Each end of an oil-filled conveyor drum needs its bearing hub closed round a fixed 40 mm shaft. A drum has two such ends, which makes 3,000 pieces a year.

Distances are from the outer face of the 2 mm gasket that lies on the hub.

- The hub's face is 130 mm across and its bore 90 mm.
- Inward, at 17 mm, stands the bearing's outer ring. It must be kept from moving out, but the gasket must take the clamping force.
- From 10.5 mm inward the fixed shaft is 50 mm thick. Its circlip, 61 mm across, lies against the bearing and stands out to 15 mm. The part must turn clear of both.
- Two shaft seals, 40 × 62 × 7, must be carried one behind the other.
- Outward, at 23 mm, stands a fixed bracket. The part turns past it at 95 rpm.
- Oil at slight pressure inside; grit and hose water outside.
- Seals are changed on site, so the part must come off with hand tools.
- People can touch the rim.

Grey iron, sand cast and turned on both sides, gives a stiff cap that presses evenly on the gasket.

A spigot of 89.9 mm centres the cap in the hub and reaches 16.7 mm inward. It ends 0.3 mm short of the bearing's outer ring: close enough to hold it, yet all the screws' force goes into the gasket. Inside, a 62 mm bore takes both seals against a shoulder.

Outside, the cap is 9 mm thick, with a neck 8 mm higher. The neck's 42 mm bore leaves 1 mm round the shaft over 12 mm, which keeps stones and the direct jet off the outer seal. At 17 mm it clears the bracket by 6 mm.

Four M6 screws on a 110 mm circle hold the cap, and their heads are sunk in counterbores so that nothing catches as it turns. The rim's edges are broken by 0.5 mm.

The part in OpenSCAD (millimetres):

```openscad
// Hub cap. Origin in the face that lies on the gasket.

$fn = 192;
eps = 0.01;

rim_break = 0.5;   // on turned rims
edge_break = 0.3;  // at holes and flats
cap_d = 129;
cap_thickness = 9;
cap_gasket_thickness = 2;
neck_d = 55;
neck_root_d = 64;
neck_height = 8;
neck_bore = 42;
cap_screw_count = 4;
cap_screw_circle = 110;
cap_counterbore_d = 11;
cap_counterbore = 6.3;
lip_seal_d = 62;
lip_seal_floor = 5;
cap_relief_d = 80;
cap_relief_depth = 4;
cap_end_play = 0.3;  // to the bearing, so that the screws clamp the gasket
drum_bearing = [50, 90, 20];  // bore, outside diameter, width: a 6210 at one end of the drum, an NU210 at the other
drum_bearing_depth = 35;
clearance = 6.6;  // M6

top = cap_thickness + neck_height;
spigot = drum_bearing[1] / 2 - 0.04;
foot = drum_bearing[2] - drum_bearing_depth - cap_gasket_thickness + cap_end_play;

// Points of the arc of radius r that rounds corner b between a and c.
function rounded(a, b, c, r, steps = 24) =
    let (
        u = (a - b) / norm(a - b),
        v = (c - b) / norm(c - b),
        half = acos(u * v) / 2,
        centre = b + (u + v) / norm(u + v) * r / sin(half),
        from = b + u * r / tan(half) - centre,
        start = atan2(from[1], from[0]),
        sweep = -sign(u[0] * v[1] - u[1] * v[0]) * (180 - 2 * half)
    )
    [for (i = [0 : steps])
        let (angle = start + sweep * i / steps)
        centre + r * [cos(angle), sin(angle)]];

// Half the section of the cap, through points [r, z].
module half_section() {
    bore_rim = [neck_bore / 2 + 0.5, top];
    neck_rim = [neck_d / 2, top];
    neck_root = [neck_root_d / 2, cap_thickness];
    cap_rim = [cap_d / 2 - 0.5, cap_thickness];

    polygon(concat(
        [[neck_bore / 2, top - 0.5], bore_rim],
        rounded(bore_rim, neck_rim, neck_root, 1.5),
        rounded(neck_rim, neck_root, cap_rim, 9),
        [
            cap_rim,
            [cap_d / 2, cap_thickness - 0.5],
            [cap_d / 2, rim_break],
            [cap_d / 2 - rim_break, 0],
            [spigot, 0],
            [spigot, foot + 1],
            [spigot - 1, foot],
            [cap_relief_d / 2, foot],
            [cap_relief_d / 2, foot + cap_relief_depth],
            [lip_seal_d / 2 + 0.5, foot + cap_relief_depth],
            [lip_seal_d / 2, foot + cap_relief_depth + 1.5],
            [lip_seal_d / 2, lip_seal_floor],
            [neck_bore / 2, lip_seal_floor]
        ]
    ));
}

// Counterbored screw hole with a broken edge, through the flange.
module screw_hole() {
    translate([0, 0, -eps])
        cylinder(d = clearance, h = cap_thickness + 2 * eps);
    translate([0, 0, cap_thickness - cap_counterbore])
        cylinder(d = cap_counterbore_d, h = cap_counterbore + eps);
    translate([0, 0, cap_thickness - edge_break])
        cylinder(r1 = cap_counterbore_d / 2,
                 r2 = cap_counterbore_d / 2 + edge_break + eps,
                 h = edge_break + eps);
}

module cap() {
    difference() {
        rotate_extrude() half_section();
        for (k = [0 : cap_screw_count - 1])
            rotate([0, 0, 360 * k / cap_screw_count])
                translate([cap_screw_circle / 2, 0, 0])
                    screw_hole();
    }
}

cap();
```
